Folding lazy tongs that steady a hoist's hook hang under its gearbox from one M8 bolt, held by a pair of these pieces. From the bolt's axis and the middle of the tongs, the gearbox's underside is 39 mm up and reaches 43 mm to each side, with M6 threads 34 mm out and 9 mm either way along the tongs, and a sleeve on the bolt keeps the pair's inner faces 17.5 mm apart. Straps carry the payload, so the pair bears only the tongs' 35 N and, if the hook catches while someone turns the winch by its lever, 14 N m about the vertical; it works in damp air, and 60 are needed a year.

An angle does the job: an upright leg for the bolt and a foot turned outward under the gearbox, away from the links. One bend in 4 mm S235 makes it, laser-cut with all holes in the flat.

The 14 N m acts as a couple between the two uprights, whose middles are 21.5 mm apart, so each takes 650 N along the tongs. At the foot that is about 25 N m on a leg 36 wide, or 29 MPa. The width also holds both screws, 18 apart. Past the bend the same 25 N m twists the foot, a strip 36 x 4, on its way to the screws: about 140 MPa in shear if the gearbox gave it no support, which is where the skin of S235 starts to yield. The strip yields right through only at about 38 N m, and the gearbox's underside backs the edge that is pushed up, so the foot holds; but it is the weak spot, not the leg.

The foot ends flush with the gearbox's side, 43 from the middle. Below the bolt the leg runs on 15 mm, with its corners rounded to 10. It is tumbled and powder coated.

CAD program (build123d, mm):

```python
"""Hanger. The bolt's axis runs along z through the origin, y points up and the inner face is at z = 0; the foot is screwed under the gearbox."""

from build123d import *

DRUM_Z = 1217
CASE_DOWN = 84
CASE_Z = DRUM_Z - CASE_DOWN
TONGS_TOP = 1094
LINK_T = 4
SHIM_T = 1
LINK_PLAY = 0.5
LINK_BOLT_HOLE = 8.4
SHORT_PIN_L = LINK_T + 2 * SHIM_T + LINK_PLAY
LONG_PIN_L = SHORT_PIN_L + 2 * (LINK_T + SHIM_T + LINK_PLAY)
HANGER_T, HANGER_R, HANGER_W, HANGER_DROP, HANGER_FOOT, HANGER_SCREW = 4, 4, 36, 15, 43, (9, 34)
CLEAR = {3: 3.4, 4: 4.5, 5: 5.5, 6: 6.6, 8: 9}
Y = Vector(0, 1, 0)
Z = Vector(0, 0, 1)
UP = (Align.CENTER, Align.CENTER, Align.MIN)
DOWN = (Align.CENTER, Align.CENTER, Align.MAX)
CUT = Mode.SUBTRACT


def outline(*points):
    """A closed outline through (x, y), or (x, y, radius) at a rounded corner."""
    corners = [p[:2] for p in points]
    turn = sum(a[0] * b[1] - a[1] * b[0] for a, b in zip(corners, corners[1:] + corners[:1]))
    with BuildSketch(mode=Mode.PRIVATE) as s:
        Polygon(*(corners if turn > 0 else corners[::-1]), align=None)
        for x, y, r in (p for p in points if len(p) == 3):
            fillet(s.vertices().sort_by_distance((x, y, 0))[0], r)
    return s.sketch


def folded(points, t, r):
    """The section of bent sheet whose middle runs through points, with inside radius r."""
    points = [Vector(p) for p in points]
    ways = [(b - a).normalized() for a, b in zip(points, points[1:])]
    sides = []
    for side in (1, -1):
        row = []
        for p, a, b in zip(points, ways[:1] + ways, ways + ways[-1:]):
            q, left = p + Z.cross(a + b) * (side * t / 2 / (1 + a.dot(b))), a.cross(b).Z
            row.append((q.X, q.Y) if abs(left) < 1e-6 else (q.X, q.Y, r if left * side > 0 else r + t))
        sides.append(row)
    return outline(*sides[0], *sides[1][::-1])


top, reach = CASE_Z - TONGS_TOP, HANGER_FOOT - LONG_PIN_L / 2
section = folded([(-HANGER_DROP, HANGER_T / 2), (top - HANGER_T / 2, HANGER_T / 2), (top - HANGER_T / 2, reach)], HANGER_T, HANGER_R)
with BuildPart() as p:
    with BuildSketch(Plane.YZ):
        add(section)
    extrude(amount=HANGER_W / 2, both=True)
    fillet(p.edges().filter_by(Axis.Z).group_by(Axis.Y)[0], 10)
    Cylinder(LINK_BOLT_HOLE / 2, HANGER_T, align=UP, mode=CUT)
    with Locations(*[Plane((s * HANGER_SCREW[0], top, HANGER_SCREW[1] - LONG_PIN_L / 2), z_dir=Y) for s in (-1, 1)]):
        Cylinder(CLEAR[6] / 2, HANGER_T, align=DOWN, mode=CUT)

result = p.part
```
